A hollow quadcopter arm, open below, needs a cover that also clamps the motor and makes the arm click into place folded and open. Datum: rotor axis, x outward along the arm, y toward the folded body, z up from the arm's lower rim.

1. Inside the arm: a channel 8.8 wide, and a round pod of 8.5 radius at the rotor.
2. Screw posts for 1.4 screws end at z 2.1 at (0, ±9.8) and at z 2.4 at (-39, 1). From there an arm rib at z 2.4 runs to x -45.8. Under the two posts at the pod, the pod's wall is notched 3.9 wide, up to z 2.1.
3. Motor: 7 × 20 mm along x, front face x -8.7, axis z 5.2, 1.1 mN·m of torque, cooled by air from above.
4. The arm turns on (-68.7, 6.5), round a 7.4 mm journal. In flight the body's pad lies at z -0.3. It has dimples 0.7 to 0.8 mm deep with 45° flanks, 5 mm from the axis, which come under (-66.4, 2.1) 0.3 mm past each stop.
5. Hold the open arm against 11 mN·m, and show that the arm takes blades of the second of two hands.
6. 100,000 a year.

A separate spring would add a piece to every arm, so the cover, in moulded ABS, grows its own. A tongue 4.4 wide and 2.4 thick runs about 20 mm from the end of the arm's rib to a pip over the dimples.

Its stiffness is about 3 N/mm, allowing for some give at the root. In the open dimple it stays bent by 0.55 mm, or 1.65 N. On the 45° flank, with friction of 0.3, that holds 1.65 × 1.86 × 5 = 15 mN·m against the 11 needed. The lasting strain is about 0.5 %, so creep must be tested.

The rest is a 1 mm plate, stiffened by two ribs along its edges. Two saddles between them press the motor up into the arm, and a stop stands before its face. Five slots let the cooling air out. The ears at the pod stand higher than the plate, so that the screw heads end within 0.3 mm of the rim. Two dots mark which blades belong to this arm.

The part in build123d (millimetres):

```python
"""Front left cover."""

import functools
import math
from build123d import *

SIDES = (1, -1)  # left, right
ARM_T = 1
DRAFT = 0.7  # degrees
LEAN = math.tan(math.radians(DRAFT))
SMALL_CLEAR = 1.5
WIDE_CLEAR = 1.8
HEAD_BORE = 3
FRONT_PIVOT = (24, -17)
FRONT_ROTOR = (30.5, 51.7)
REAR_PIVOT = (27.6, 43.5)
REAR_ROTOR = (31.9, -28.5)
FRONT_HEADING, REAR_HEADING = 90, -88.4  # where the folded arms point
ARM_W = 10.8
POD_R = 9.5
EAR_Y = 9.8
SHOULDER = 5.6
LOBE = [(21, -10.6), (4.5, -10.6, 12), (-3.3, -7.2, 12), (-8.4, 0.5, 6), (-4, 7.4, 5), (5, 7.4, 5), (10.5, -1.5), (21, -2.2)]  # about the pivot
FRONT_STEP = [(18, -1.1), (11.2, -5.3), (11.6, -11.9)]  # where the beam of the front arm begins
JOURNAL_D = 7.4
PIP_R, PIP_D, PIP_TIP, PIP_H = 5, 2.2, 0.9, 1.4
TONGUE_ROOT = -46
TONGUE_W = 4.4
TONGUE_T = 2.4
SLIT = 0.8
TONGUE_Y = {"front": -1, "rear": -0.3}
TONGUE_END = {"front": 0.2, "rear": -0.2}  # past the pip. A rear tongue ends square and short, so that the stub of its gate clears the journal
PIP_ANGLE = {"front": -62, "rear": -4}
COVER_T, COVER_GAP, COVER_EAR_D, COVER_SINK, COVER_SCREW = 1, 0.1, 3.7, 0.9, (-39, 1)
EAR_SEAT = COVER_SINK + 1.2  # where the cover's ears meet the screw posts
COOLING_X = -18.7
COOLING_PITCH = 2.5
COVER_VENT = (5.6, 1.3)
POD_HOLE_R, POD_HOLE_D = 4.8, 1.5
MARK_D = 1.4
MARK_PITCH = 2.4
COVER_MARK_X = -32.5
MOTOR_D = 7
MOTOR_L = 20
MOTOR_X = -8.7
MOTOR_Z = 5.2
SADDLES = (-10.8, -26.6)
SADDLE_Z = 3
MOTOR_GRIP = 0.1
RIB = 1.1


def turned(point, angle):
    c, s = math.cos(math.radians(angle)), math.sin(math.radians(angle))
    return (point[0] * c - point[1] * s, point[0] * s + point[1] * c)


def moved(corners, x, y):
    return [(c[0] + x, c[1] + y, *c[2:]) for c in corners]


def oblong(x0, x1, y0, y1, r=0):
    return [(x0, y0, r), (x1, y0, r), (x1, y1, r), (x0, y1, r)]


def sides(corners, inset=0.0, z=0.0):
    """The edges of an outline through corners (x, y, radius), its sides moved inward by inset: one number, or one for each side."""
    points, n = [Vector(c[0], c[1], z) for c in corners], len(corners)
    hand = math.copysign(1, sum(points[k - 1].cross(points[k]).Z for k in range(n)))
    insets = inset if isinstance(inset, list) else [inset] * n
    ways = [(points[(k + 1) % n] - points[k]).normalized() for k in range(n)]
    stops = []
    for k, corner in enumerate(corners):
        come, go = ways[k - 1], ways[k]
        sine = come.cross(go).Z
        at = points[k] + (go * insets[k - 1] - come * insets[k]) * (hand / sine)
        if len(corner) > 2 and corner[2]:
            r = max(corner[2] - insets[k] * math.copysign(1, sine * hand), 0.2)
            half = math.radians(come.get_angle(go)) / 2
            reach = r * math.tan(half)
            stops.append([at - come * reach, at + (go - come).normalized() * (r / math.cos(half) - r), at + go * reach])
        else:
            stops.append([at])
    edges = []
    for k, stop in enumerate(stops):
        edges += [Edge.make_three_point_arc(*stop)] if len(stop) > 1 else []
        edges.append(Edge.make_line(stop[-1], stops[(k + 1) % n][0]))
    return edges


def outline(corners, inset=0.0, z=0.0):
    return Wire(sides(corners, inset, z))


def ruled(*sections):
    """A straight loft through sections of like edges, whose flat faces stay planes."""
    faces = [Face(Wire(sections[0])), Face(Wire(sections[-1]))]
    for lower, upper in zip(sections, sections[1:]):
        for a, b in zip(lower, upper):
            quad = [a @ 0, a @ 1, b @ 1, b @ 0]
            flat = a.geom_type == GeomType.LINE and abs((a % 0).cross((quad[3] - quad[0]).normalized()).dot(b % 0)) < 1e-9
            faces.append(Face(Wire.make_polygon(quad)) if flat else Face.make_surface_from_curves(a, b))
    return Solid(Shell(faces)).fix()


def lofted(corners, *levels):
    """An outline carried through levels (z, inset)."""
    return ruled(*(sides(corners, inset, z) for z, inset in levels))


def slab(corners, z0, z1, inset=0.0):
    return Solid.extrude(Face(outline(corners, inset, z0)), (0, 0, z1 - z0))


def rod(at, z0, z1, d):
    return Solid.make_cylinder(d / 2, abs(z1 - z0), Plane((*at, min(z0, z1))))


def lofted_round(at, *levels):
    """A round body through levels (z, diameter)."""
    profile = [(0, levels[0][0]), *((d / 2, z) for z, d in levels), (0, levels[-1][0])]
    return Pos(*at) * Solid.revolve(Face(Plane.XZ * outline(profile)), 360, Axis.Z)


def rib(corners, tip, root):
    """A rib that has the outline at its tip and grows by the draft toward its root."""
    return lofted(corners, (tip, 0), (root, -abs(root - tip) * LEAN))


def pivot_of(kind):
    """The hinge axis in the arm's own coordinates."""
    pivot, rotor, heading = (FRONT_PIVOT, FRONT_ROTOR, FRONT_HEADING) if kind == "front" else (REAR_PIVOT, REAR_ROTOR, REAR_HEADING)
    x, y = turned((pivot[0] - rotor[0], pivot[1] - rotor[1]), -heading)
    return x, abs(y)


def about_pivot(kind, r, angle):
    return moved([turned((r, 0), angle)], *pivot_of(kind))[0]


def beam_plan(kind):
    x, y = pivot_of(kind)
    end = moved(FRONT_STEP, x, y) if kind == "front" else [(x + SHOULDER - 2, ARM_W / 2), (x + SHOULDER - 2, 0), (x + SHOULDER, -1), (x + SHOULDER, -ARM_W / 2)]
    return [(-4, -ARM_W / 2), (-4, ARM_W / 2), *end]


def knuckle_neck():
    """Where the room in a rear knuckle opens into the beam."""
    x = pivot_of("rear")[0]
    return oblong(x + 1, x + 10, -1.6, ARM_W / 2 - 0.2)


def motor_seat():
    return Solid.make_cylinder((MOTOR_D - MOTOR_GRIP) / 2, MOTOR_L, Plane((MOTOR_X, 0, MOTOR_Z), z_dir=(-1, 0, 0)))


def tongue_box(kind):
    """Corners of the detent tongue: its free end lies toward the hinge."""
    return about_pivot(kind, PIP_R, PIP_ANGLE[kind])[0] - PIP_D / 2 - TONGUE_END[kind], TONGUE_ROOT, TONGUE_Y[kind], TONGUE_Y[kind] + TONGUE_W


def marks(x, dots):
    """Places of the dots that tell the two hands apart."""
    return [(x + MARK_PITCH * (k - (dots - 1) / 2), 0) for k in range(dots)]


@functools.cache
def cover(kind, dots):
    """Closes the arm from below, clamps the motor and carries the detent"""
    pivot, inset, ears = pivot_of(kind), ARM_T + COVER_GAP, [(0, EAR_Y), (0, -EAR_Y)]
    x0, x1, y0, y1 = tongue_box(kind)
    with BuildPart() as piece:
        with BuildSketch():
            Circle(POD_R - inset)
            add([Face(outline(plan, inset)) for plan in (beam_plan(kind), moved(LOBE, *pivot) if kind == "front" else knuckle_neck())])
            # the plate ends short of the hinge, which its pad closes; only the tongue reaches in
            add([Face(outline(oblong(pivot[0] - 20, x, y, 20))) for x, y in ((x1, y0 - SLIT), (pivot[0] + 7, -20))], mode=Mode.SUBTRACT)
            with Locations((COOLING_X, 0)):
                with GridLocations(COOLING_PITCH, 0, 5, 1):
                    SlotOverall(*COVER_VENT, rotation=90, mode=Mode.SUBTRACT)
            with PolarLocations(POD_HOLE_R, 6):
                Circle(POD_HOLE_D / 2, mode=Mode.SUBTRACT)
        extrude(amount=COVER_T)
        # two ribs stiffen it from screw to screw; between them stand the lower saddles and the stop for the motor's face
        edge = ARM_W / 2 - inset - 0.1
        add([rib(moved(oblong(COVER_SCREW[0], -POD_HOLE_R, -RIB / 2, RIB / 2), 0, side * (edge - RIB / 2)), SADDLE_Z, COVER_T) for side in SIDES])
        add([rib(oblong(x - RIB / 2, x + RIB / 2, 0.4 - edge, edge - 0.4), SADDLE_Z, COVER_T) - motor_seat() for x in SADDLES])
        add(lofted(moved(oblong(0, RIB, -2, 2), MOTOR_X + 0.1, 0), (COVER_T, 0), (SADDLE_Z - 0.4, 0.02), (SADDLE_Z, 0.25)))
        add([rod(at, 0, 0.2, MARK_D) for at in marks(COVER_MARK_X, dots)], mode=Mode.SUBTRACT)
        with BuildSketch():
            corner = [(x0, y0 + 1.4), (x0 + 2.4, y0)] if kind == "front" else [(x0, y0)]
            Polygon(*corner, (COVER_SCREW[0] + 2.6, y0), (COVER_SCREW[0] + 2.6, y1), (x0, y1), align=None)
            with Locations(COVER_SCREW):
                Circle(HEAD_BORE / 2 + 1.15)
            with Locations(pivot):
                Circle(JOURNAL_D / 2 + 0.15, mode=Mode.SUBTRACT)
        extrude(amount=TONGUE_T)
        # the ears stand higher than the plate, so that the screw heads end level with the rim
        with BuildSketch(Plane.XY.offset(COVER_SINK)):
            SlotCenterToCenter(2 * EAR_Y, COVER_EAR_D, rotation=90)
            Circle(POD_R - inset - 1.6, mode=Mode.SUBTRACT)
        extrude(amount=EAR_SEAT - COVER_SINK)
        for at, d in (*((ear, SMALL_CLEAR) for ear in ears), (COVER_SCREW, WIDE_CLEAR)):
            add([rod(at, 0, COVER_SINK, HEAD_BORE), rod(at, 0, TONGUE_T, d)], mode=Mode.SUBTRACT)
        add(lofted_round(about_pivot(kind, PIP_R, PIP_ANGLE[kind]), (-PIP_H, PIP_TIP), ((PIP_D - PIP_TIP) / 2 - PIP_H, PIP_D), (0, PIP_D)))
        add(slab(oblong(x0 - PIP_D, x0, y0, y1), -PIP_H, 0), mode=Mode.SUBTRACT)  # the pip ends with the tongue
    return piece.part


result = cover('front', 2)
```
